Each rear pivot of a lifting arm has a 40 mm pin through two roller bearings. Something must keep their inner rings apart when the stack on the pin is clamped.

- Pin: 39.95 mm, pushed in last, from one side.
- Inner rings: bore 40 mm. Their facing sides are 264 mm apart and take pressure up to about 50 mm across.
- Around it: a boss bored 72 mm. Thin rings made to suit this part will centre it there.
- Clamping: one M12 bolt at the pin's end, tightened to 85 N m, about 35 kN.
- It turns with nothing and sees no dirt; the bearings are sealed.
- Two pivots per machine, so 80 a year.

This is a strut under 35 kN, with a hole for a 40 mm pin. Standard tube of 48.3 x 4 mm has a nominal bore of 40.3, only 0.35 mm over the pin. But such tube may come 0.5 mm under size outside and 0.5 mm too thick in the wall. Its bore is then 38.8, and the pin will not go in.

So the wall is 3.2 mm, in seamless tube, which has no weld bead inside. At worst that is 47.8 outside with a wall of 3.6: a bore of 40.6, still 0.65 mm over the pin. Its outside stays within the 50 mm that the rings can take, so nothing needs boring or turning down.

With the 3.2 mm wall its section is 453 mm2, so clamping presses it with 35,000 / 453 = 77 MPa, easy for S355.

Only the length matters: both ends are faced, to 264 mm. A saw alone would leave them out of square, and the bolt would then tip the inner rings.

The model, in FreeCAD:

```python
"""Rear distance tube."""

import FreeCAD as App
import Part
from FreeCAD import Vector

FORK_HALF = 165
PIVOT_W = 28
SPACER_W = 5
DISTANCE_D = 48.3
DISTANCE_WALL = 3.2  # seamless; with 4, the mill's tolerances could shut the pin out


def pipe(d, wall, length):
    """Round tube along z."""
    outer = Part.makeCylinder(d / 2, length)
    bore = Part.makeCylinder(d / 2 - wall, length)
    return outer.cut(bore)


gap = FORK_HALF

result = pipe(DISTANCE_D, DISTANCE_WALL, 2 * (gap - SPACER_W - PIVOT_W))
Part.show(result)
```
